The front end of a driving robot is open below its shell. Design the cover that closes it.

Datum is the chassis plate's top at its front edge, on the centreline; the floor is 163 mm below. Two M4 threads lie 120 mm to each side, 16 mm in from the edge. The shell's rim hangs 42 mm above the plate, and its face is 7 mm outside the edge, until it swells out round a scanner from 64 mm left of the centreline on; the cover's face should line up with the straight part. A lamp strip, 300 mm long, 13 wide and 16 high, is taped onto the cover in the gap under the shell, from 11 mm inside the edge to 2 mm outside it.

Casters swivel 203 mm to each side. Running straight, their wheels lie 187 to 219 mm from the centreline, with their tops 38 mm below the plate's top. Staff pick thread and film out of them from the front. Keep 45 mm off the floor, which is washed wet. 200 a year.

Two faces do the work: a ledge on the plate for screws and lamp, and an apron in line with the shell. That is one fold in 2 mm sheet. 5052 bends well and does not rust over a wet floor; it is laser-cut, folded and powder-coated. Staff reach past its cut edges to the casters, and left square these would be sharp enough to cut a hand. So all cut edges are broken by 0.3 mm before coating.

The ledge is 30 mm deep. The 4.5 mm screw holes sit toward its inner edge, which leaves about 1 mm between an M4 button head and the lamp.

At the top the skirt is 364 mm long; at its left end the swelling shell stands 10 mm further out. The apron reaches down to 55 mm above the floor, but only over the middle 230 mm. Beyond that it is cut away up to 23 mm below the plate's top, with a 60 mm radius in the corner. That cut reaches its full height 175 mm from the middle, and the skirt ends at 182 mm, so a wheel running straight, from 187 mm on, is open to view.

The part in FreeCAD (millimetres):

```python
"""End skirt. The origin is on the floor under the robot's middle, z is up and the front lies toward +y; the plate's top front edge is at y = 423, z = 163."""

from math import sqrt

import FreeCAD as App
import Part
from FreeCAD import Vector

BODY_X = 430
CLEARANCE = 50
PLATE_Z = 155
PLATE_T = 8
PLATE_TOP = PLATE_Z + PLATE_T
PANEL_T = 2
EDGE_BREAK = 0.3  # on all cut edges, before coating
SKIRT_X = BODY_X
LEDGE = 30
END_SKIRT = (182, 115)
Y = Vector(0, 1, 0)
DOWN = Vector(0, 0, -1)

END_SKIRT_HOLES = [Vector(x, SKIRT_X - LEDGE + 7, PLATE_TOP + PANEL_T) for x in (-120, 120)]


def line(a, b):
    return Part.LineSegment(a, b).toShape()


def bent_section(face, x):
    """The side view of a bent sheet, in y and z."""
    inner = 3
    outer = inner + PANEL_T
    cy, cz = face - outer, PLATE_TOP - inner
    back, foot = face - LEDGE, CLEARANCE + 5
    under = [Vector(x, back, cz + inner), Vector(x, cy, cz + inner),
             Vector(x, cy + inner / sqrt(2), cz + inner / sqrt(2)),
             Vector(x, cy + inner, cz), Vector(x, cy + inner, foot)]
    over = [Vector(x, back, cz + outer), Vector(x, cy, cz + outer),
            Vector(x, cy + outer / sqrt(2), cz + outer / sqrt(2)),
            Vector(x, cy + outer, cz), Vector(x, cy + outer, foot)]
    return Part.Face(Part.Wire([
        line(under[0], under[1]),
        Part.Arc(under[1], under[2], under[3]).toShape(),
        line(under[3], under[4]),
        line(under[4], over[4]),
        line(over[4], over[3]),
        Part.Arc(over[3], over[2], over[1]).toShape(),
        line(over[1], over[0]),
        line(over[0], under[0]),
    ]))


def arch(side, tip, foot):
    top, r = 140, 60
    a = Vector(side * foot, 0, 0)
    b = Vector(side * foot, 0, top - r)
    middle = Vector(side * (foot + r - r / sqrt(2)), 0, top - r + r / sqrt(2))
    c = Vector(side * (foot + r), 0, top)
    d = Vector(side * (tip + 20), 0, top)
    e = Vector(side * (tip + 20), 0, 0)
    edges = [line(a, b), Part.Arc(b, middle, c).toShape(), line(c, d), line(d, e), line(e, a)]
    return Part.Face(Part.Wire(edges)).extrude(Y * 500)


def skirt(face, tip, foot, holes):
    """A ledge that lies on the chassis, and an apron with an arch for the caster at each end."""
    sheet = bent_section(face, -tip).extrude(Vector(2 * tip, 0, 0))
    for side in (-1, 1):
        sheet = sheet.cut(arch(side, tip, foot))
    for p in holes:
        sheet = sheet.cut(Part.makeCylinder(4.5 / 2, PANEL_T, p, DOWN))

    edges = []
    for e in sheet.Edges:
        c = e.CenterOfMass
        at_end = (abs(abs(c.x) - tip) < 1e-4
                  or abs(c.y - (face - LEDGE)) < 1e-4
                  or abs(c.z - (CLEARANCE + 5)) < 1e-4)
        if at_end or isinstance(e.Curve, Part.Circle):
            edges.append(e)
    return sheet.makeChamfer(EDGE_BREAK, edges)  # runs on from the arches' arcs into their straight edges


result = skirt(SKIRT_X, *END_SKIRT, END_SKIRT_HOLES)
Part.show(result)
```
